Please design the ring that closes the front of a robot's wrist, round its turning tool flange. It clamps the outer ring of the output bearing and carries the oil seal.

Everything is measured from the wrist housing's front face, forward positive. That face is cast aluminium, just under 120 mm outside, with a 100 mm bore. The bearing, 70 x 100 x 13, lies in the bore with its front at -2; a picked shim behind it takes up the tolerances. Its inner ring, up to 85 mm across, turns. The tool flange turns too: 80 mm in diameter, out to +26, where customers' tools begin and may be wider. The seal is 80 x 95 x 8.

Peak tilting moment is 110 N m. Cutting dust and spatter outside, gear oil inside. The joint's zero needs a mark on the front. Yearly need: 200.

The ring seats on the housing and pinches the bearing at the same time, so its one critical size is a short step. A spigot 2 mm long and 99.96 mm across enters the bore and meets the bearing; the shim behind the bearing does the fine fitting. Its 91 mm bore keeps it off the inner ring.

I turn it from 6061-T6 and anodise it black. The flange is 117 mm across, which leaves a step of just over 1 mm to the housing's edge, and is 11 mm thick, because the seal needs its depth: a 95 mm bore, 8.5 mm deep, ends on a shoulder behind the 8 mm seal.

Eight M4 screws on a 109 mm circle hold it. At 110 N m the worst one carries 4 × 110 / (8 × 0.109) = 505 N. Their heads end at +15, which leaves 11 mm to the widest tool. The short spigot has no room for an O-ring, so sealant goes on the face. A 2 mm dimple marks zero.

The model, in CadQuery:

```python
"""J6 cap: the ring on the wrist's front. z points forward from the wrist's centre, and the housing's front face, the brief's zero, lies at z = 74."""

import cadquery as cq

CLEAR = 4.5  # for M4
DRILL_POINT = 0.3  # in diameters
SLIP = 0.04
RING_FRONT = 74
J6_BEARING = (70, 100, 13)

START, SHOULDER, FRONT = 72, 76.5, 85
EDGE = 0.5  # chamfer
SPIGOT = (J6_BEARING[1] - SLIP) / 2
FLANGE = 117 / 2
BORE = 91 / 2
RECESS = 95 / 2

# A section (radius, height) revolved about z, with its edges chamfered.
section = [
    (SPIGOT - EDGE, START),
    (SPIGOT, START + EDGE),
    (SPIGOT, RING_FRONT),
    (FLANGE - EDGE, RING_FRONT),
    (FLANGE, RING_FRONT + EDGE),
    (FLANGE, FRONT - EDGE),
    (FLANGE - EDGE, FRONT),
    (RECESS + EDGE, FRONT),
    (RECESS, FRONT - EDGE),
    (RECESS, SHOULDER),
    (BORE + EDGE, SHOULDER),
    (BORE, SHOULDER - EDGE),
    (BORE, START + EDGE),
    (BORE + EDGE, START),
]
cap = cq.Workplane("XZ").polyline(section).close().revolve(360, (0, 0), (0, 1))

# J6_CAP_HOLES
cap = (
    cap.union(cq.Workplane("XY"))
    if False
    else cap.copyWorkplane(cq.Workplane("XY", origin=(0, 0, FRONT)))
    .polarArray(109 / 2, 22.5, 360, 8)
    .hole(CLEAR)
)

# A drilled witness mark. The two marks of a joint meet at its zero, which tells the encoder its turn.
MARK = 2  # diameter and depth
zero_mark = (
    cq.Workplane("XZ", origin=(53, 0, FRONT))
    .polyline([(0, 0), (MARK / 2, 0), (MARK / 2, -MARK), (0, -MARK - DRILL_POINT * MARK)])
    .close()
    .revolve(360, (0, 0), (0, 1))
)

result = cap.cut(zero_mark)
```
